Three posts rise at the back of a delivery robot, and its display head sits on top of them. This part ties the posts together and carries the head.

Datum: robot's centre, y rear; z = 0 at this part's underside.

- Centre post: tube 40 × 20 mm, middle at (0, 281), welded below. Leads rise through it in a 34 × 14 mm duct.
- Corner posts: M4 threads at y 260, z 16. Their seating faces are at x ±169.
- Head: flat floor at z 3, with M4 threads at (±50, 283) and (±50, 326), screwed from below.
- A tray's rim lies 1 mm below the underside, up to y 270.
- Load: a slap on the head's stop button, 228 N forwards and 102 N down, at y 357, z 70.
- Visible from behind. 200 a year.

The tray's rim leaves no depth below, so the bridge is a flat plate with its end tabs folded upwards. I choose 3 mm S355, laser-cut with two bends.

The slap tips the head forwards with 228 × 0.07 − 102 × 0.076, about 8 N·m. Over the 43 mm between the screw rows that is 190 N. Behind the centre post the plate is 170 mm wide, but the post holds it along only 40 mm, so I count no more than that. With the rear screws 35 mm behind the post, 190 × 35 / (40 × 3² / 6) is about 111 MPa, under a third of the yield strength of S355. Such a strip gives about 0.14 mm at the screws, so it stays stiff under the display.

In plan it is a narrow arm to each side, 20 mm deep at the tabs. It widens towards the middle and ends in a pad 130 mm wide at y 338, under the rear screws. The 34 × 14 mm slot continues the post's duct.

Each tab is 25 mm high with one 5 mm hole. The loose hole lets a welded side frame find its place before the M4 screw is tightened.

The model, in build123d:

```python
"""Head bridge."""

from build123d import *

PLATE = 3
HEAVY = 6
CLEAR = {3: 3.4, 4: 4.5, 5: 5.5, 6: 6.6}  # screw clearance holes
WIDE = {4: 5, 5: 6}  # clearance holes over the nuts of a weldment
WIDTH = 390
SILL_Z = 385
TRAY_W = 338
POST_Y = 260
MAST_Y = 281
DUCT = (34, 14)  # cable slot at both ends of the centre post
BRIDGE_SCREW_Z, BRIDGE_TAB, BRIDGE_TAB_W, BRIDGE_REAR_Y, BRIDGE_PAD = 1052, 25, 20, 292, (130, 338)
HEAD_SCREWS = [(x, y) for x in (50, -50) for y in (283, 326)]
HEAD_Z = 1039
Z = Vector(0, 0, 1)


def folded(plane, points, thickness, radius=None):
    """The section of a folded sheet through its mid-line points."""
    with BuildSketch() as section:
        with BuildLine():
            FilletPolyline(*points, radius=(radius or thickness) + thickness / 2)
        trace(line_width=thickness)
    return plane * section.sketch


def flange(start, end, up, height, thickness, radius=None):
    """Folds a square flange on the right-hand edge start-end of a sheet; its back lies radius + thickness further out."""
    start, along = Vector(start), Vector(end) - Vector(start)
    radius, outward = radius or thickness, along.normalized().cross(up)
    middle = radius + thickness / 2
    plane = Plane(origin=start, x_dir=outward, z_dir=outward.cross(up))
    section = folded(plane, [(-1, thickness / 2), (middle, thickness / 2), (middle, height)], thickness, radius)
    extrude(section, amount=along.length, dir=along.normalized())


def pierce(points, diameter, depth, plane=Plane.XY):
    """Holes from a plane along its normal; a negative depth goes against it."""
    with BuildSketch() as holes:
        with Locations(*points):
            Circle(diameter / 2)
    extrude(plane * holes.sketch, amount=depth, dir=plane.z_dir, mode=Mode.SUBTRACT)


MAST_ZS = (SILL_Z + HEAVY, HEAD_Z - PLATE)

root, front, back = TRAY_W / 2 - 2 * PLATE, POST_Y - BRIDGE_TAB_W / 2, POST_Y + BRIDGE_TAB_W / 2
half = [(root, front), (root, back), (root - 2 * PLATE, back), (BRIDGE_PAD[0] / 2 + 20, BRIDGE_REAR_Y), (BRIDGE_PAD[0] / 2, BRIDGE_PAD[1])]
with BuildPart() as bridge:
    with BuildSketch():
        Polygon(*half, *[(-x, y) for x, y in reversed(half)], align=None)
        with Locations((0, MAST_Y)):
            RectangleRounded(*DUCT, 3, mode=Mode.SUBTRACT)
    extrude(amount=PLATE)
    flange((root, front, 0), (root, back, 0), Z, BRIDGE_TAB, PLATE)
    flange((-root, back, 0), (-root, front, 0), Z, BRIDGE_TAB, PLATE)
    pierce(HEAD_SCREWS, CLEAR[4], PLATE)
    pierce([(POST_Y, BRIDGE_SCREW_Z - MAST_ZS[1])], WIDE[4], WIDTH, Plane.YZ.offset(-WIDTH / 2))

result = bridge.part
```
